- Purpose: hold the round window of an underwater camera housing down on its O-ring, and protect the window's edge from knocks. One a year.
- Datum: the housing's front face, which is also the window's sealing face.
- Window: acrylic, 60 mm across. Its rim is 4 ±0.05 mm thick. The middle, 50 mm across, stands up to 5.9 mm high and must not be scratched when the vehicle is put down on its nose.
- The window must not be drilled, and must always be clamped fully, whatever its thickness within the limits.
- Housing: 74 mm outside, with six M3 threads, 7.5 mm deep, on a 67 mm circle.
- The housing slides backward into a collar of 74.2 mm bore, 81 mm outside. This part must stop it there.
- Chlorinated water, 5 m.

The ring must press on the window before it lands on the housing. Its recess reaches up to 4 mm from the housing's face, and its underside stays 0.2 mm off that face. With the rim at 4 ±0.05 mm, the window is always clamped and the gap never closes.

The recess is 60.4 mm across, which leaves play round the acrylic. All six screws pass outside the window, through 3.4 mm holes, so the acrylic has no holes to crack from.

A 2.4 mm lip covers the rim, with a 52 mm opening. Its top stands at 6.4 mm, or 6.35 mm on the thinnest rim. That is at least 0.45 mm above the window's middle, which keeps it off a flat floor.

The outside is 78 mm, larger than the collar's bore, so the ring stops the housing. Acetal turns cleanly and stands pool water. The ring is turned from bar, and the holes are then drilled.

The model, in CadQuery:

```python
"""Bezel. It guards the window's edge and presses it on the O-ring; z = 0 is the housing's front face. Its rim stops the housing against the collar."""

import cadquery as cq

PIPE_LEAD = 0.8
M3_CLEAR = 3.4
WINDOW_D = 60
WINDOW_T = 4
WINDOW_PLAY = 0.4
BEZEL_D, BEZEL_LIP, BEZEL_GAP, BEZEL_BORE, BEZEL_PCD, BEZEL_SCREWS = 78, 2.4, 0.2, 52, 67, 6

recess, top = (WINDOW_D + WINDOW_PLAY) / 2, WINDOW_T + BEZEL_LIP
part = (
    cq.Workplane("XZ")
    .polyline([(recess, BEZEL_GAP), (BEZEL_D / 2, BEZEL_GAP), (BEZEL_D / 2, top), (BEZEL_BORE / 2, top), (BEZEL_BORE / 2, WINDOW_T), (recess, WINDOW_T)])
    .close()
    .revolve(360, (0, 0), (0, 1))
)
part = part.faces(">Z").edges().chamfer(PIPE_LEAD)
part = part.faces("<Z").edges(cq.selectors.RadiusNthSelector(0)).chamfer(0.3)
screws = (
    cq.Workplane("XY")
    .polarArray(BEZEL_PCD / 2, 0, 360, BEZEL_SCREWS)
    .circle(M3_CLEAR / 2)
    .extrude(top)
)

result = part.cut(screws)
```
